Datum: the face against which the reducer's wave generator is screwed; positions in mm toward the brake.

- Hollow rotor shaft of a robot joint, 2,000 rpm, up to 6 N m.
- Wave generator: bore 40, 8 thick, in front of the face; four M4 screws on a 50 circle.
- Seal lip for a 40 shaft, between -17 and -13. It is pushed over the shaft's end blind.
- Bearings: 70 x 90 x 10 from 0.1; 40 x 52 x 7 from 59.9, which fixes the shaft endwise.
- Magnet rotor: bore 72, from 23.5 to 52.5, bonded.
- Brake disc at 85 to 88: bore 39 with two flats 36.6 apart.
- Encoder ring at 92 to 96, bore 35.5, bonded.
- A fixed-clearance cable tube, 28 outside, passes through and must not touch.
- Grease at the front end. 600 a year.

The cable tube sets the bore: 29.5 mm leaves 0.75 mm all round. Torque hardly matters. Even in a ring only as wide as the brake's flats, 36.5 mm, 6 N m gives about 1 MPa, so thin walls are acceptable and seats and wear decide the material. I use 42CrMo4, because the nose under the seal lip can be induction hardened and then ground.

The shaft is turned 113.5 mm long, with diameters that fall away from the rotor's shoulder so that every piece slides on from its own end. Both bearing seats are ground 0.01 mm over size. A circlip groove behind the rear bearing locks the shaft endwise. The nose, 39.96 mm, centres the wave generator and carries the seal; a 20° lead-in, 2 mm long, opens the lip without cutting it. Two milled flats, 36.5 mm apart, drive the brake disc. Four blind M4 threads take the wave generator's screws.

CAD program (build123d, mm):

```python
"""Large motor shaft. z runs toward the brake; the brief's datum, the wave generator's face, lies at z = 47."""

import math
from types import SimpleNamespace as Sizes
from build123d import *

PITCH = {2.5: 0.45, 3: 0.5, 4: 0.7, 5: 0.8, 6: 1, 8: 1.25, 10: 1.5, 12: 1.75, 16: 2}
RUN_OUT = 2.5  # pitches of drilled hole under a blind thread
SLIP = 0.04
SEAT = 0.01  # a ball bearing's ring sits so tight on its shaft, k5
LEAD = 0.5  # lead-in chamfer
MICRO_FIT = 18
SEAL_LEAD = Sizes(long=2, angle=20)  # on the motor shaft's nose
ENCODER_T = 4


class JointSize(Sizes):
    """One size of joint. z runs from the face of the link that it drives toward its cap."""

    __hash__ = object.__hash__

    def __init__(self, **sizes):
        super().__init__(**sizes)
        self.z_ring = self.disc + self.height
        self.z_case = self.z_ring + self.ledge
        self.z_stack = self.z_case + self.m + 1 + self.winding
        self.z_wall = self.z_stack + self.stack + self.winding + 1
        self.z_brake = self.z_wall + 9
        self.z_rear = self.z_brake - self.rear[2] - 0.1
        self.z_head = self.z_brake + self.brake_high
        self.z_board = self.z_head + self.standoff
        self.z_leads = self.z_stack + self.stack + self.winding / 2
        self.z_end = self.z_head + 1 + ENCODER_T
        self.z_mouth = self.z_end + 1 + ENCODER_T
        self.z_nut, self.z_shoulder = self.z_mouth - self.nut.high, self.z_end - 2
        self.z_hub = self.z_ring - self.web - 5
        self.z_seal = self.z_hub - self.seal[2]
        self.z_nose, self.nose = self.z_seal - 0.5, self.wave_pilot - SLIP
        self.coil_room, self.harness = self.stator - 2 * self.rim + 1.6, 2.2 * self.strand
        self.cap_pcd = self.barrel - 7
        self.case_pilot = self.bore - 1
        self.case_pcd = self.case + self.case_m + 4
        self.brake_seat, self.flats, self.encoder_seat = self.rear[0] - 1, self.rear[0] - 3.5, self.rear[0] - 4.5


LARGE = JointSize(
    name="Large", barrel=150, ring=12, bore=137, ledge=13, disc=5, pilot=116, thread=9.5, dowel=4,
    frame=32, flange=142, flange_t=22, flange_pcd=132, body=115, height=42, ring_pcd=100, flex_bore=84, m=5, out_screw=35, ring_screw=20,
    wave=80, web=8, wave_pilot=40, wave_pcd=50, wave_m=4, wave_screw=16, front=(70, 90, 10), rear=(40, 52, 7), clip=(37.5, 1.75, 4.7),
    stator=115, stack=25, winding=6.5, air_gap=87, rotor=72, rim=2.8, slots=24, poles=28, wire=2, leads=2, lead_hole=5.4, pin_pitch=4.2,
    shaft_bore=29.5, seal=(40, 47, 4), tube=28, tube_bore=22.225, bush_lip=23.5, nut=Sizes(m=25, pitch=0.75, flats=30, high=2.5), case=121, case_m=4, case_screw=12,
    brake=86, brake_high=24, brake_pcd=76, brake_screw=25, encoder=52, standoff=20, board=120, board_hole=22, plug_at=53, onward=((35, -27, MICRO_FIT),), pegs=10.7, tie_at=16, strand=3,
    series="high-torque ", gear_nm=178, motor_nm=4.3, brake_nm=6, rated=281, peak=433, speed=120, grams=(1450, 1300, 350, 920, 367, 720))
UP, DOWN = (Align.CENTER, Align.CENTER, Align.MIN), (Align.CENTER, Align.CENTER, Align.MAX)


def profile(*corners):
    """Half section of a round piece: corners (diameter, z) or (diameter, z, chamfer)."""
    with BuildSketch(Plane.XZ) as half:
        Polygon(*[(c[0] / 2, c[1]) for c in corners], align=None)
        for d, z, size in (c for c in corners if len(c) > 2):
            chamfer(half.vertices().sort_by_distance((d / 2, z, 0))[0], size)
    return half.sketch


def ring(pcd, count, z=0, start=0):
    """Places on a bolt circle."""
    return [Rot(0, 0, start + 360 * k / count) * Pos(pcd / 2, 0, z) for k in range(count)]


FLIP = Rot(180, 0, 0)


def drill(places, d, deep):
    """Holes that go down from places."""
    with Locations(*places):
        Cylinder(d / 2, deep, align=DOWN, mode=Mode.SUBTRACT)


def tap_blind(places, m, deep):
    """Blind threads, and the core hole that runs on under them."""
    drill(places, m, deep)
    drill(places, m - PITCH[m], deep + RUN_OUT * PITCH[m])


def wave_holes(s, z):
    return ring(s.wave_pcd, 4, z)


def clip_z(s):
    return s.z_rear + s.rear[2] + 0.05


s = LARGE

front, rear, rotor = s.front[0] + SEAT, s.rear[0] + SEAT, s.rotor - SLIP
z_front, z_rotor, groove, end = s.z_ring + s.front[2] + 0.1, s.z_stack - 2, clip_z(s), s.z_end
tip = s.nose - 2 * SEAL_LEAD.long * math.tan(math.radians(SEAL_LEAD.angle))
with BuildPart() as shaft:
    revolve(profile((s.shaft_bore, s.z_nose), (tip, s.z_nose), (s.nose, s.z_nose + SEAL_LEAD.long), (s.nose, s.z_ring), (front, s.z_ring, 0.3), (front, z_front),
                    (s.front[0] + 3.5, z_front), (s.front[0] + 3.5, z_rotor - 2), (s.rotor + 4, z_rotor - 2), (s.rotor + 4, z_rotor), (rotor, z_rotor), (rotor, z_rotor + s.stack + 4, LEAD),
                    (s.rear[0] + 3.5, z_rotor + s.stack + 4), (s.rear[0] + 3.5, s.z_rear), (rear, s.z_rear), (rear, groove), (s.clip[0], groove), (s.clip[0], groove + s.clip[1] + 0.1),
                    (rear, groove + s.clip[1] + 0.1), (rear, s.z_brake + 5, 0.3), (s.brake_seat, s.z_brake + 5), (s.brake_seat, s.z_head + 1), (s.encoder_seat, s.z_head + 1),
                    (s.encoder_seat, end, 0.3), (s.shaft_bore, end)), Axis.Z)
    with Locations(*ring(s.flats + 10, 2, s.z_brake + 7)):  # two flats drive the brake disc
        Box(10, 30, s.brake_high, align=UP, mode=Mode.SUBTRACT)
    tap_blind([p * FLIP for p in wave_holes(s, s.z_ring)], s.wave_m, s.wave_screw - s.web + 1)

result = shaft.part
```
